- The rotating core of a robot joint's drive: it takes the motor's torque to the gear, up to 2 N m at 3,000 rpm.
- Datum: the end face of the gear's input hub, positive away from the gear.
- Gear hub: Ø42 outside, Ø29 bore, six M3 threads on Ø35.5.
- Motor rotor: Ø51 bore, from 1 to 18.
- Rear bearing 45×58×7, from 24 to 31.
- Inside, a cable tube turns slowly on a bearing 25×42×9, from 27 to 36. That bearing's outer ring turns with this part.
- Brake clutch on Ø45, from 31 to 35.5: washer, star wheel and wave spring. The spring pushes outward with 130 N and needs a backing ring 1 mm thick.
- Encoder ring: Ø45 hub, pressed on from 37.3 to the part's end at 40.1.
- Wires pass through the cable tube.
- 9,000 a year, running warm in a closed housing.

Two bearings nest here, one outside at Ø45 and one inside at Ø42, so the wall between them is only 1.5 mm. Under the backing ring's groove it is 1 mm. I take aluminium 7075-T6 for strength at low inertia, and turn it.

The groove is 0.5 mm deep and 1.1 wide. The spring's 130 N bears on π × 44.5 × 0.5 = 70 mm², under 2 MPa.

At the gear end a recess 3.5 mm deep centres the part on the Ø42 hub. Six screws pass a 4 mm floor into it. A Ø55 collar stops the rotor at 1 mm; the rotor is bonded on a Ø50.97 seat. The step from there to Ø45.01 is the rear bearing's shoulder, and that slight oversize gives its ring a press fit.

The inner bore is Ø42.03, a sliding fit for the tube's bearing. Retaining compound stops that ring from creeping, and heat releases it.

The model, in build123d:

```python
"""Large rotor carrier. The brief's datum lies at z = 14.5 here, and its positive direction is -z."""

import math
from build123d import *

LARGE_OUT, LARGE_PORT = 63.4, 74.4  # crossing of a housing's axes to its output gap, and to its side port


class Large:
    """Base, shoulder and elbow."""
    name, r, out, port = "Large", 59, LARGE_OUT, LARGE_PORT
    neck, spigot = 57.8, 54.5  # outside and inside of a socket
    ring_m, ring_length, ring_angles = 4, 10, (24, 54, 90, 126, 162)  # radial screws to each side; uneven, so a spigot fits one way
    seat, flange_r, flange_t, gear_r, gear_depth, gear_rise, gear_tail = 48, 55, 9, 45, 27.5, 21, 33.5  # strain wave unit 25
    gear_m, gear_count, gear_circle, gear_screw = 4, 12, 51, 16
    output_r, output_circle, output_t, output_screw = 38, 28.5, 6, 12
    shaft_r, shaft_bore, input_r, input_circle, input_m = 17.5, 14.5, 21, 17.75, 3
    stator_r, gap_r, rotor_bore, stack, overhang, stator_rim, stack_top = 42.5, 31.5, 25.5, 13, 5.5, 2.2, 11.5  # motor 85 x 13
    web, pilot_floor, pilot_top, sleeve_r, sleeve_end, back_r, window = (13, 17.5), 20, 24, 45.5, -12, 56.2, (-44, 12, 30)
    shield_r, shield_circle, shield_m = 54, 50, 3
    bearing, tube_bearing = (22.5, 29, 7), (12.5, 21, 9)  # inner radius, outer radius, width
    tube_bore, star_r, spoke_w, post_circle, board_r = 10, 32, 5, 48.5, 54
    motor_code, output_code = (1.5, 64, 32.5), (2, 32, 22.25)  # encoder rings: pole width, pole pairs of the master track, outer radius
    clutch_r, clutch_force, clutch_strip = 27, 130, 0.6  # newtons; the star wheel slips at 1.56 N m, where holding takes 1.11
    motor_shim, output_shim = (35, 45), (25, 35)  # DIN 988
    rim_z, rim_slope, top_z, top_slope, cap_round, cap_post = -50, 0.2, -65, 0.12, 9, 35


SLIP = 0.015
PRESS = 0.005
LEAD_IN = 0.4
CLEAR = {2.5: 2.9, 3: 3.4, 4: 4.5, 8: 9}
SHIELD_T = 4.5
WASHER_T = 1
STAR_T = 1.5
WAVE_T = 2
CLIP_Z, CLIP_T, CLIP_GROOVE = WASHER_T + STAR_T + WAVE_T, 1, (1.1, 0.5)  # the retaining ring behind the wave spring; width and depth of its groove
CARRIER_TOP = 9.1


def deck_z(s):
    return s.sleeve_end - SHIELD_T


def polar(r, angle):
    return r * math.cos(math.radians(angle)), r * math.sin(math.radians(angle))


def circle_of(r, count, start=0):
    return [polar(r, start + 360 * k / count) for k in range(count)]


def broken(points):
    """A closed outline in which a corner (r, z, size) is chamfered."""
    out = []
    for before, point, after in zip([points[-1], *points], points, [*points[1:], points[0]]):
        ends = (before, after) if len(point) > 2 else ()
        out += [tuple(p + (q - p) * point[2] / math.dist(point[:2], end[:2]) for p, q in zip(point[:2], end)) for end in ends] or [point]
    return out


def half_section(points):
    """The face that is revolved about z."""
    return Face(Wire.make_polygon([(r, 0, z) for r, z in broken(points)]))


CARRIER_FLOOR = 4


def rotor_carrier_profile(s):
    face, end, cup = s.seat - s.gear_tail, deck_z(s) - CARRIER_TOP, s.tube_bearing[1] + SLIP
    journal, seat, shoulder = s.bearing[0] + PRESS, s.rotor_bore - SLIP, deck_z(s) + s.bearing[2]
    return [(cup, end, 0.3), (journal, end, LEAD_IN), (journal, shoulder), (seat, shoulder, 0.3), (seat, s.stack_top + 2), (s.rotor_bore + 2, s.stack_top + 2), (s.rotor_bore + 2, face + 3.5, 0.3),
            (s.input_r + SLIP, face + 3.5, LEAD_IN), (s.input_r + SLIP, face), (s.shaft_bore, face), (s.shaft_bore, face - CARRIER_FLOOR), (cup, face - CARRIER_FLOOR)]


def clip_groove(s):
    """Floor radius of the retaining ring's groove, and the z of its two flanks."""
    flank = deck_z(s) - CLIP_Z - CLIP_T
    return s.bearing[0] - CLIP_GROOVE[1], flank, flank + CLIP_GROOVE[0]


s = Large

floor, low, high = clip_groove(s)
with BuildPart() as part:
    revolve(half_section(rotor_carrier_profile(s)), Axis.Z)
    revolve(half_section([(floor, low), (floor + 1, low), (floor + 1, high), (floor, high)]), Axis.Z, mode=Mode.SUBTRACT)
    with Locations(*[(*p, s.seat - s.gear_tail) for p in circle_of(s.input_circle, 6)]):
        Hole(CLEAR[s.input_m] / 2, CARRIER_FLOOR)

result = part.part
```
